The front of a toy tank's hull needs a cover that reads as a tank's bow and comes off to reach the cord's plug. With coordinates (forward,left,up) in mm from the floor under the middle wheel, it starts at the deck's end at x 145, lies between fender walls at y ±122, and clamps their 1.6 mm flanges on the hull's rim at z 140 as far as x 180; 2.9 mm tapping screws come up from the hull at (165,±103,140) and (271,±95,80). A twin cord, 3 mm wide, passes down at (225,34), and a driver figure stands on two pegs for 8 mm holes at x 198 and 210, y 0. The hatch lid's hinge takes two 2.6 mm holes at (162,±13). A lean on a fender can put 3.3 N m on the clamp; 100,000 a year, used indoors.

Everything this cover meets comes from above or below: screws, pegs and cord. I therefore lay every hole upright, and the plate moulds in high-impact polystyrene without slides, with 1.6 mm walls. The sides of the screens' recesses and of the raised band across the slope at x 246 have 14 degrees of draft: square to the 12 degree slope they would undercut the upright pull by 0.25 and 0.17 mm, and so they clear it by 2 degrees.

The front plate falls at 12 degrees from z 157 to z 135, then steeply to a ledge at z 90. Gussets tie the steep part to the ledge. The driver's hatch is a ring that rises to z 154 round a floor at z 139, so the figure stands sunk in it. The cord's hole is 4.4 mm.

Bosses of 6.5 mm reach down to the four screws. The rear two end 1.6 mm above the rim, on the fenders' flanges, and so clamp them. A short lean is what I size for; a lasting one may make the polystyrene creep.

Screens, rivets and a winch give it its look. The 4 mm tow pin stands on a 3 mm tongue, with a web behind it.

CAD program (FreeCAD, mm):

```python
"""Nose plate. Glacis with the driver's hatch, two screens, the winch and the tow pin."""

import math
import FreeCAD as App
import Part
from FreeCAD import Vector

WALL = 1.6
DRAFT = 1
FINE_DRAFT = 0.6  # the screws' bosses
PILOT = 2.3  # for ISO 7049 ST2.9 tapping screws
BOSS_D = 6
LEAD_IN = 0.4
RIM_Z = 140
TOP_PLATES = [(-305, 50), (-302, 100), (-252, 106), (-197, 160), (146, 157), (250, 135), (263, 113), (270, 90), (294, 90), (296.5, 50)]
NOSE_SCREWS = [(x, s * y, z) for x, y, z in ((165, 103, RIM_Z), (271, 95, 80)) for s in (1, -1)]
DECK_X1 = 145
PLATE_Y = 120.3
HATCH_X, HATCH_R, HATCH_Z, HATCH_FLOOR = 200, 26, 154, 139
CORD_HOLE = (225, 34)
WINCH_X, WINCH_Z, WINCH_R, WINCH_Y = 275, 98, 18, 31
TOW_X, TOW_Z, TOW_T = 313, 76, 3


def outline(points):
    """A closed outline."""
    return Part.Face(Part.makePolygon([*points, points[0]]))


def both_sides(half):
    """An outline from its left half."""
    return [*half, *[(x, -y) for x, y in reversed(half)]]


def height(line, x):
    """A line's height and slope (degrees) at x."""
    a, b = next((a, b) for a, b in zip(line, line[1:]) if a[0] <= x <= b[0])
    slope = (b[1] - a[1]) / (b[0] - a[0])
    return a[1] + slope * (x - a[0]), math.degrees(math.atan(slope))


def on_slope(line, x, y, lift=0):
    z, slope = height(line, x)
    return App.Placement(Vector(x, y, z + lift), App.Rotation(Vector(0, 1, 0), -slope))


def at_point(x, y, z):
    return App.Placement(Vector(x, y, z), App.Rotation())


def placed(shape, placement):
    return shape.transformed(placement.toMatrix())


def across(points, y0, y1, inset=0):
    """A side view (x, z) extruded along y."""
    face = outline([Vector(x, y0, z) for x, z in points])
    if inset:
        face = face.makeOffset2D(-inset, join=2)
    return face.extrude(Vector(0, y1 - y0, 0))


def lengthwise(points, x0, x1):
    """An end view (y, z) extruded along x."""
    return outline([Vector(x0, y, z) for y, z in points]).extrude(Vector(x1 - x0, 0, 0))


def pad(x0, x1, y0, y1, z0, z1, draft):
    """A rectangular block, narrowing on its way up by the draft."""
    by = (z1 - z0) * math.tan(math.radians(draft))
    # a wedge narrows along y, so it is stood up afterwards
    wedge = Part.makeWedge(x0, z0, -y1, -y1 + by, x0 + by, x1, z1, -y0, -y0 - by, x1 - by)
    return wedge.rotated(Vector(0, 0, 0), Vector(1, 0, 0), 90)


def shrunk(box, by):
    return box[0] + by, box[1] - by, box[2] + by, box[3] - by


def turned(points):
    """A section (radius, z) revolved about z."""
    return outline([Vector(r, 0, z) for r, z in points]).revolve(Vector(0, 0, 0), Vector(0, 0, 1), 360)


def post(d, root, tip, draft=0, at=(0, 0)):
    """A round post along z, d across at its tip and thicker toward its root."""
    grown = abs(tip - root) * math.tan(math.radians(draft))
    return turned([(0, root), (d / 2 + grown, root), (d / 2, tip), (0, tip)]).translated(Vector(at[0], at[1], 0))


def hole(d, mouth, bottom, at=(0, 0)):
    """A hole along z, with a lead-in at its mouth."""
    way, r = math.copysign(LEAD_IN, bottom - mouth), d / 2
    return turned([(0, mouth), (r + LEAD_IN, mouth), (r, mouth + way), (r, bottom), (0, bottom)]).translated(Vector(at[0], at[1], 0))


def arch(half, foot, centre, middle, y, draft=2):
    """A round-topped outline in the side view at y, whose legs spread for draft."""
    lean = math.radians(draft)
    x, z = half * math.cos(lean), centre + half * math.sin(lean)
    spread = x + (z - foot) * math.tan(lean)
    left, right = Vector(middle - x, y, z), Vector(middle + x, y, z)
    arc = Part.Arc(left, Vector(middle, y, centre + half), right).toShape()
    legs = Part.makePolygon([right, Vector(middle + spread, y, foot), Vector(middle - spread, y, foot), left])
    return Part.Wire([arc, *legs.Edges])


def rivet(d):
    """A moulded rivet's head, set a little into the face z = 0."""
    top, rim, radius = Vector(0, 0, 0.36 * d), Vector(0.51 * d, 0, -0.3), 0.53 * d
    chord = rim - top
    sagitta = radius - math.sqrt(radius ** 2 - (chord.Length / 2) ** 2)
    outward = Vector(-chord.z, 0, chord.x) * (sagitta / chord.Length)
    arc = Part.Arc(top, (top + rim) * 0.5 + outward, rim).toShape()
    base = Part.makePolygon([rim, Vector(0, 0, -0.3), top])
    return Part.Face(Part.Wire([arc, *base.Edges])).revolve(Vector(0, 0, 0), Vector(0, 0, 1), 360)


def rivets(d, places):
    head = rivet(d)
    return [placed(head, place) for place in places]


def spaced(a, b, count):
    """Even steps from a to b."""
    return [a + (b - a) * k / (count - 1) for k in range(count)]


def mesh(x0, x1, y0, y1, z, pitch=(6, 4)):
    """The diamond pattern of a wire screen."""
    u, v = (0.43 * step for step in pitch)
    diamond = Part.makePolygon([Vector(u, 0, -0.1), Vector(0, v, -0.1), Vector(-u, 0, -0.1), Vector(0, -v, -0.1), Vector(u, 0, -0.1)])
    stud = Part.makeLoft([diamond, Part.Vertex(0, 0, 0.6)], True, True)
    nx, ny = int((x1 - x0) / pitch[0] - 0.1), int((y1 - y0) / pitch[1] - 0.1)
    return [stud.translated(Vector((x0 + x1) / 2 + (i - (nx - less - 1) / 2) * pitch[0],
                                   (y0 + y1) / 2 + (j - (ny - less - 1) / 2) * pitch[1], z))
            for less in (0, 1) for i in range(nx - less) for j in range(ny - less)]


def frame_rivets(box, z, along, over):
    x0, x1, y0, y1 = box
    return rivets(2.4, [at_point(x, y, z) for x in spaced(x0, x1, along) for y in (y0, y1)]
                  + [at_point(x, y, z) for x in (x0, x1) for y in spaced(y0, y1, over)[1:-1]])


def deck_boss(x, y, z, top):
    """Takes a screw that comes up from the hull"""
    return post(BOSS_D + 0.5, top, z + WALL * (z == RIM_Z), FINE_DRAFT, (x, y))


def glacis(x, y, lift=0):
    return on_slope(TOP_PLATES, x, y, lift)


def winch_room():
    half = WINCH_Y - WALL
    tunnel = Part.Face(arch(WINCH_R - WALL - 0.7, 86, WINCH_Z, WINCH_X, -half)).extrude(Vector(0, 2 * half, 0))
    return tunnel.common(pad(250, 300, -half, half, 86, 120, DRAFT))


def hatch(r, floor):
    return post(2 * r, floor, HATCH_Z, DRAFT, (HATCH_X, 0))


def nose_room():
    room = across(TOP_PLATES, -170, 170, WALL).fuse(winch_room())
    return room.cut(post(2 * HATCH_R - 0.6, 150, HATCH_FLOOR - WALL, DRAFT, (HATCH_X, 0))).removeSplitter()


def nose_holes():
    """For the driver figure's two pegs, the hatch lid's hinge and the cord."""
    return [post(8, 130, HATCH_FLOOR + 1, at=(HATCH_X + u, 0)) for u in (-2, 10)] + [post(2.6, 145, 160, at=(162, y))
                                                                                     for y in (-13, 13)] + [post(4.4, 132, 146, at=CORD_HOLE)]


ledge, front = TOP_PLATES[-2][1], TOP_PLATES[-2][0]
screen = (-38, 38, -31, 31)
panel = pad(*screen, -1, 2.4, 16)
panel = panel.cut(pad(*shrunk(screen, 7), 1.2, 2.4, -14))  # widens upward, to clear the upright pull on the 12 degree slope
panel = panel.multiFuse([*mesh(*shrunk(screen, 7), 1.2), *frame_rivets(shrunk(screen, 3.8), 2.4, 5, 5)]).removeSplitter()

# with its turns of rope
winch = Part.makeLoft([arch(WINCH_R - 0.8 * (k % 2 == 0), 87, WINCH_Z, WINCH_X, y)
                       for k, y in enumerate(spaced(-WINCH_Y - 1, WINCH_Y + 1, 31))], True, True)

nose = across(TOP_PLATES, -PLATE_Y, PLATE_Y)
nose = nose.common(Part.makeBox(330 - DECK_X1 - 0.5, 2 * PLATE_Y, 170 - TOW_Z, Vector(DECK_X1 + 0.5, -PLATE_Y, TOW_Z)))
webs = []
for y, points in [(WINCH_Y + 1, [(260, 116), (280, 118), (front, 102)]), (68, [(262, 113), (front - 6, ledge)]),
                  (100, [(262, 113), (front - 6, ledge)])]:  # cheeks and gussets
    for s in (1, -1):
        web = [(266, ledge - 1), *points, (points[-1][0] + 0.2, ledge - 1)]
        webs.append(across(web, s * y - 1.6, s * y + 1.6).common(
            lengthwise([(s * y - 1.5, ledge - 1), (s * y + 1.5, ledge - 1), (s * y + 1.1, 120), (s * y - 1.1, 120)], 250, 300)))
ring = placed(post(2 * HATCH_R + 17, -1, 0.8, 14), glacis(HATCH_X, 0))
band = placed(across([(-3.5, -1), (3.5, -1), (3.05, 0.8), (-3.05, 0.8)], -PLATE_Y, PLATE_Y), glacis(246, 0))  # its sides drafted by 14 degrees too
nose = nose.multiFuse([winch, *webs, hatch(HATCH_R, 138), ring, band]).removeSplitter()
nose = nose.cut(nose_room())
nose = nose.cut(post(2 * (HATCH_R - WALL) - 0.4, HATCH_Z, HATCH_FLOOR, DRAFT, (HATCH_X, 0)))

tongue = outline([Vector(x, y, TOW_Z) for x, y in both_sides([(front - 1, 15), (TOW_X + 2, 13), (TOW_X + 11, 5)])]).extrude(Vector(0, 0, TOW_T))
backing = across([(front - 2.1, TOW_Z), (front, TOW_Z), (front - 0.5, ledge - 1), (front - 2.6, ledge - 1)], -22, 22)  # backs the tow tongue
pin = post(4, TOW_Z + 1, TOW_Z + 20, DRAFT, (TOW_X, 0))
bosses, holes = [], []
for x, y, z in NOSE_SCREWS:
    top = height(TOP_PLATES, x + 3.5)[0] - 0.3
    bosses.append(deck_boss(x, y, z, top))
    holes.append(hole(PILOT, z + WALL * (z == RIM_Z), top - 0.8, (x, y)))
nose = nose.multiFuse([tongue, backing, pin, *bosses]).removeSplitter()
for tool in holes + nose_holes():
    nose = nose.cut(tool)

around = [math.radians(15 + 30 * k) for k in range(12)]
nose = nose.multiFuse(
    [placed(panel, glacis(196, s * 84)) for s in (1, -1)]
    + rivets(4, [glacis(246, y, 0.8) for y in spaced(-110, 110, 12)]
             + [glacis(HATCH_X, 0, 0.8) * at_point((HATCH_R + 4.8) * math.cos(a), (HATCH_R + 4.8) * math.sin(a), 0) for a in around]
             + [at_point(283, s * y, ledge) for y in (50, 84, 111) for s in (1, -1)]))

result = nose.removeSplitter()
Part.show(result)
```
